Two upright side plates of a tracked slope mower stand 900 mm apart inside. A cross member between them must carry the two rear feet of a guard frame and a 25 kg shelf of fuel and electrics. From the centreline (x, left positive) and the floor (z), the side plates offer a seat up to z = 356. The feet rest on pads 54 mm wide at x = ±203, with undersides at z = 630. The shelf's underside is at z = 448, and it passes between the feet 350 mm wide. A 26 mm hose crosses at x = −319, z = 366, and a 16 mm hose at x = 313, z = 358. A 20 mm hose passes at x = 289, z = 470. More hoses pass below z = 285, all within 357 mm of the centreline. A battery strap needs an M6 thread at x = 212, z = 606. Each foot brings up to 500 N, downward or level, at z = 640. It works outdoors, in mud. 150 a year.

Everything to be carried lies in one upright plane, so a single flat plate does the work of a beam and two posts. I laser-cut it from 10 mm S355, with no bends, ready for welding between the side plates. A level push of 500 N at the foot makes 96 N·m at shelf height. The posts flare there from 54 to 90 mm, so the section modulus is 1,500 mm³ and the stress 64 MPa. The beam runs from z = 302 to 448, which clears the lower hoses by 17 mm and the 20 mm hose above it by 12 mm. Its ends drop to z = 262 outside the lower hoses, to give 92 mm of weld on each side plate. Two windows with 24 mm corners save 1.8 kg and leave 38 mm of metal above and below. The two crossing hoses get 48 mm holes, with room for their slope. The strap's M6 thread is tapped straight into the left post.

CAD program (OpenSCAD, mm):

```openscad
// Rear frame.

$fn = 96;

SIDES = [1, -1];  // left, right
SIDE_X = 450;
FRAME_T = 10;
FRAME_LOW = 302;
POST_X = [176, 230];
HOOD_T = 3;
HOOD_Z = 637;
SHELF_Z = 452;
SHELF_T = 4;
BATTERY = [87, 150, 130];
BATTERY_AT = [212, 307, SHELF_Z];

CAGE_SEAT = HOOD_Z + HOOD_T;
FRAME_HOSES = [for (s = SIDES) [s * 316, 366]];
STRAP_BOLT_Z = SHELF_Z + BATTERY[2] + 24;

sill = SHELF_Z - SHELF_T;
top = CAGE_SEAT - FRAME_T;

// An outline that is symmetric about x = 0, from its half.
function whole(half) = concat(
    half,
    [for (i = [len(half) - 1 : -1 : 0]) [-half[i][0], half[i][1]]]
);

module window(size, corner) {
    offset(r = corner) offset(delta = -corner) square(size);
}

module holes(spots, d) {
    for (spot = spots) translate(spot) circle(d = d);
}

module outline() {
    polygon(whole([
        [380, FRAME_LOW], [404, 262], [SIDE_X, 262], [SIDE_X, 354],
        [416, 354], [345, sill], [266, sill], [POST_X[1], 580],
        [POST_X[1], top], [POST_X[0], top], [POST_X[0], sill]
    ]));
}

translate([0, FRAME_T, 0])
    rotate([90, 0, 0])
        linear_extrude(height = FRAME_T)
            difference() {
                outline();
                for (s = SIDES)
                    translate([s > 0 ? 15 : -185, FRAME_LOW + 38])
                        window([170, sill - FRAME_LOW - 76], 24);
                holes(FRAME_HOSES, 48);
                holes([[BATTERY_AT[0], STRAP_BOLT_Z]], 6);
            }
```
